One thumb screw must hold an 8 mm tool bar in a V-groove, through a plate that bridges from the table to the bar. Take the bar's axis as datum, with the unit upside down: its top is 6.5 mm above the table, the M3 screw stands 6.5 mm to one side, and the table offers a ledge, 6 mm long, out to 13.5 mm on that side. The screw pulls with about 350 N, and the bar needs roughly half of it. The plate is also turned a quarter and used on a second thread, where its heel finds only 4.8 mm of table. It is loosened often by hand, indoors. Make 300 a year.

With the heel 13.5 mm from the bar and the screw at 6.5 mm, the screw is almost midway, so about 175 N reaches the bar. I make the plate an L: a flat 20.3 x 10 x 2.5 mm, and a heel 6.5 mm high, which equals the bar's height above the table and keeps the plate level.

The weakest section is at the 3.4 mm screw hole, where 6.6 mm of width remains. There 175 × 6.5 = 1,140 N mm gives 165 MPa. Aluminium 6061 would have little in hand for a user with strong fingers, so I mill it from hardened and tempered 42CrMo4 and blacken it.

The heel is 1.2 mm thick. On the shorter 4.8 mm seat it presses with 30 MPa, which the aluminium table bears. The tip reaches 6.8 mm past the bar's axis, with 3 mm corners for the fingers.

CAD program (build123d, mm):

```python
"""Clamp plate. An L: its heel stands on the table, and its tip presses the fixing bar into the V.

y = 0 is over the bar's axis, and z = 0 is the bar's top, 4 mm above that axis.
TABLE_H and BAR_Z are heights above the slide that carries the table.
"""

import math
from dataclasses import dataclass
from build123d import *

COARSE = {1.6: 0.35, 2: 0.4, 2.5: 0.45, 3: 0.5, 4: 0.7, 5: 0.8}
CLEARANCE = {1.6: 1.8, 2: 2.2, 2.5: 2.7, 3: 3.4, 4: 4.5}
DRILL_POINT = 140
SUNK_HEAD = {1.6: 3.6, 2: 4.4, 3: 6.72, 4: 8.96}  # the countersinks of ISO 7046 to M2, and of ISO 10642 above
UP = (0, 0, 1)
DOWN = (0, 0, -1)
TABLE_H = 16.3
BAR_D = 8
BAR_Z = 18.8
LEDGE_Y = -13.5
CLAMP_L = 10
CLAMP_T = 2.5
CLAMP_TIP = 6.8
CLAMP_CORNER = 3
HEEL_W = 1.2
CLAMP_SCREW = 3
CLAMP_SCREW_Y = -6.5


@dataclass(frozen=True)
class Bore:
    """A hole at `at` whose mouth looks along `out`. depth is that of the full diameter, or of the thread."""
    at: tuple
    out: tuple
    d: float
    depth: float
    kind: str = "drilled"  # drilled, flat (flat-bottomed), reamed, tapped, or milled with a flat floor
    through: bool = False
    pitch: float = 0
    mouth: float = 0  # diameter of a 90 degree countersink or lead-in
    blunt: bool = False  # a thread's pilot hole is flat-bottomed

    @property
    def lead(self):
        return self.pitch or COARSE[self.d]

    @property
    def pilot(self):
        return round(self.d - self.lead, 2) if self.kind == "tapped" else round(self.d - 0.2, 1) if self.kind == "reamed" else self.d

    @property
    def pilot_depth(self):
        return self.depth if self.through else self.depth + {"tapped": 1.6 * (self.pitch or COARSE.get(self.d, 0)), "reamed": 0.6}.get(self.kind, 0)

    @property
    def point(self):
        return 0 if self.blunt or self.kind in ("flat", "milled") else cone_height(self.pilot, DRILL_POINT)

    def room(self):
        lip = (self.mouth - self.d) / 2 if self.mouth else 0
        profile = [(0, 0), (self.d + 2 * lip, 0), (self.d, -lip), (self.d, -self.depth)]
        profile += [(0, -self.depth)] if self.through else [(self.pilot, -self.depth), (self.pilot, -self.pilot_depth), (0, -self.pilot_depth - self.point)]
        with BuildPart() as room:
            revolve(half_section(list(dict.fromkeys(profile))), Axis.Z)
        return Plane(self.at, z_dir=self.out) * room.part


def cone_height(d, angle):
    return d / 2 / math.tan(math.radians(angle / 2))


def clear(at, out, screw, length, sunk=False):
    return Bore(at, out, CLEARANCE[screw], length, through=True, mouth=SUNK_HEAD[screw] if sunk else 0)


def rooms(bores):
    return [bore.room() for bore in bores]


def half_section(profile):
    """Half of a turned piece, from (diameter, z) corners; a third number chamfers the corner, or rounds it if negative."""
    with BuildSketch(Plane.XZ) as section:
        with BuildLine():
            Polyline(*[(d / 2, z) for d, z, *_ in profile], close=True)
        make_face()
        for d, z, size in (corner for corner in profile if len(corner) == 3):
            corner = section.vertices().sort_by_distance((d / 2, z, 0))[0]
            chamfer(corner, size) if size > 0 else fillet(corner, -size)
    return section.sketch


def block(xs, ys, zs):
    """A box between two x, two y and two z."""
    return Solid.make_box(*(abs(b - a) for a, b in (xs, ys, zs)), Plane((min(xs), min(ys), min(zs))))


def both(width):
    return (-width / 2, width / 2)


CLAMP_Z = BAR_Z + BAR_D / 2
CLAMP_BORES = [clear((0, CLAMP_SCREW_Y, 0), DOWN, CLAMP_SCREW, CLAMP_T)]
HEEL_H = CLAMP_Z - TABLE_H


def clamp_face():
    with BuildSketch() as face:
        with Locations((0, (CLAMP_TIP + LEDGE_Y) / 2)):
            Rectangle(CLAMP_L, CLAMP_TIP - LEDGE_Y)
        fillet(face.vertices().group_by(Axis.Y)[-1], CLAMP_CORNER)
    return face.sketch


with BuildPart() as plate:
    extrude(clamp_face(), CLAMP_T, dir=UP)
    add(block(both(CLAMP_L), (LEDGE_Y, LEDGE_Y + HEEL_W), (-HEEL_H, 0)))
    add(rooms(CLAMP_BORES), mode=Mode.SUBTRACT)

result = plate.part
```
